At a robot's elbow, an aluminium arm is screwed to the output of a reducer. The heads of the screws would sink into the casting; this part has to prevent it.

- Eight M8 screws of class 12.9 on a 70 mm circle, the first at 22.5°, each tightened to about 29 kN.
- The arm's floor under the heads is 13 mm thick, at the bottom of a 94 mm bore. Its aluminium yields at about 200 MPa.
- A plug in the middle of the floor, in a 20 mm spot face, must stay accessible.
- A cover closes the bore 22 mm above the floor; the screw heads are 8 mm high.
- The joint carries up to 610 N m, in both directions.
- 1,500 a year, dry under the cover.

A bare M8 head bears on about 69 mm², so 29 kN presses with 420 MPa, twice what the aluminium stands. Single washers, 16 mm across, would halve that to about 210 MPa, still just too much, but one ring under all eight heads uses the whole floor and is one piece to fit.

I make it 92 mm outside, which drops into the 94 mm bore, and 54 mm inside, which leaves the plug free. After the eight 9 mm holes, some 3,850 mm² remain. The pressure falls to 8 × 29,000 / 3,850 = 60 MPa on average.

The ring must be stiff enough to spread the force between the heads, so it is 5 mm of C45. With the heads it stands 13 mm high under the cover. It is flat, so it is cut by laser, and then blackened.

CAD program (FreeCAD, mm):

```python
"""Elbow pressure ring."""

import math
import FreeCAD as App
import Part
from FreeCAD import Vector


def ring(d, count, start=0):
    return [(d / 2 * math.cos(a), d / 2 * math.sin(a)) for a in (math.radians(start + 360 * k / count) for k in range(count))]


CLEARANCE = {3: 3.4, 4: 4.5, 5: 5.5, 6: 6.6, 8: 9, 10: 11}
HUB_RING = (54, 92, 5)
out_circle = 70
out_screw = 8


def holes(points, d, depth):
    return [Part.makeCylinder(d / 2, depth + 2, Vector(u, v, -1)) for u, v in points]


bore, od, thick = HUB_RING
screws = ring(out_circle, 8, 22.5)

plate = Part.makeCylinder(od / 2, thick)
plate = plate.cut(holes([(0, 0)], bore, thick) + holes(screws, CLEARANCE[out_screw], thick))

result = plate
Part.show(result)
```
